In a pool robot's filter basket, a silicone flap lies over the inlet and keeps debris in when the pump stops. Something has to hold one long edge of that flap down, evenly, while the rest lifts with the flow.

The inlet is an upright rectangular duct with 2.2 mm walls, 160.6 x 35.6 mm outside at its foot and 159.6 x 34.6 mm at its rim. Three bosses stand along one long side, level with its rim: one in the middle and one 60 mm to each side, centred 2.9 mm outside the wall's outer face at the rim. They are 6.4 mm across and cored 10 mm deep for 2.9 mm thread-forming screws. The flap is 2 mm thick, 162.6 mm long, and has holes at the bosses.

Leaves and hair go past, the basket gets hosed out, and everything is wet with chlorine. Two baskets go with each robot, so we need 80,000 a year.

Screws alone would pinch the silicone at three points and let it lift between them. A plain strip spreads their force along the edge if it is stiff enough, so this one is thick for its size and moulded in PP with 30 % glass.

It is 150.6 mm long, 8 mm wide and 4 mm thick, with three 3.3 mm holes at 60 mm. The width covers the 6.4 mm bosses and reaches 1.1 mm over the duct's wall, so the flap is clamped on the wall itself and bends right beside it. The ends run 15 mm past the outer screws and stop short of the duct's corners.

Tightened to squeeze the flap by 0.3 mm at the screws, 15 % of its thickness, the bar leaves a 13 mm screw 7.3 mm in its boss, inside the 10 mm core.

Thickness and glass are there for the edge between the screws. Squeezing silicone of about 2.5 MPa by 15 % on 1.1 mm of wall takes 0.41 N/mm, which would bow 2.4 mm of plain PP (1300 MPa) by about 1.9 mm over 60 mm, as the bar can tilt at the outer screws, so midway the flap would hardly be pressed at all. At 4 mm, in PP with 30 % glass (about 6000 MPa), the bar bows by about 0.09 mm, which leaves 0.2 mm of squeeze midway.

Moulded PP stands chlorine. Rounded corners and slightly sloping sides release it from the tool and give hair little to catch on.

The part in FreeCAD (millimetres):

```python
"""Flap bar. x and y count from the middle of the duct (CHIMNEY, its size at the foot), z up from the bar's underside."""

import FreeCAD as App
import Part
from FreeCAD import Vector
from math import radians, sqrt, tan

FLAP_BAR_THICK = 4  # in PP with 30 % glass, so that it hardly bows between its screws
SCREWS = {2.9: (2.3, 3.3, 6.4), 3.5: (2.8, 3.9, 7.6), 4.2: (3.3, 4.6, 8.6)}  # thread-forming screws: pilot, clearance hole, boss
INTAKE_LONG = 150
INTAKE_WIDE = 25
CHIMNEY = (INTAKE_LONG + 10.6, INTAKE_WIDE + 10.6)


def outline(wide, deep, r, x, y, z):
    """A closed wire round a rectangle centred on x, y, with corners of radius r."""
    x0, x1, y0, y1 = x - wide / 2, x + wide / 2, y - deep / 2, y + deep / 2
    m = r * (1 - sqrt(0.5))  # from the sides to the middle of a corner's arc

    def line(a, b):
        return Part.LineSegment(Vector(*a, z), Vector(*b, z)).toShape()

    def arc(a, b, c):
        return Part.Arc(Vector(*a, z), Vector(*b, z), Vector(*c, z)).toShape()

    return Part.Wire([
        line((x0 + r, y0), (x1 - r, y0)),
        arc((x1 - r, y0), (x1 - m, y0 + m), (x1, y0 + r)),
        line((x1, y0 + r), (x1, y1 - r)),
        arc((x1, y1 - r), (x1 - m, y1 - m), (x1 - r, y1)),
        line((x1 - r, y1), (x0 + r, y1)),
        arc((x0 + r, y1), (x0 + m, y1 - m), (x0, y1 - r)),
        line((x0, y1 - r), (x0, y0 + r)),
        arc((x0, y0 + r), (x0 + m, y0 + m), (x0 + r, y0)),
    ])


def prism(wide, deep, r, x, y, z0, z1, draft):
    """The outline at z0, drawn to z1 and narrowing by the draft."""
    by = abs(z1 - z0) * tan(radians(draft))
    foot = outline(wide, deep, r, x, y, z0)
    top = outline(wide - 2 * by, deep - 2 * by, r - by, x, y, z1)
    return Part.makeLoft([foot, top], True, True)


def clearance(size, z0, z1, x=0, y=0):
    return Part.makeCylinder(SCREWS[size][1] / 2, z1 - z0, Vector(x, y, z0))


def flap_screws():
    return [(x, CHIMNEY[1] / 2 + 2.4) for x in (-60, 0, 60)]


# squeezes the edge of the inlet flap on to the chimney
bar = prism(CHIMNEY[0] - 10, 8, 2, *flap_screws()[1], 0, FLAP_BAR_THICK, 2)
bar = bar.cut([clearance(2.9, -1, FLAP_BAR_THICK + 1, *at) for at in flap_screws()])

result = bar
Part.show(result)
```
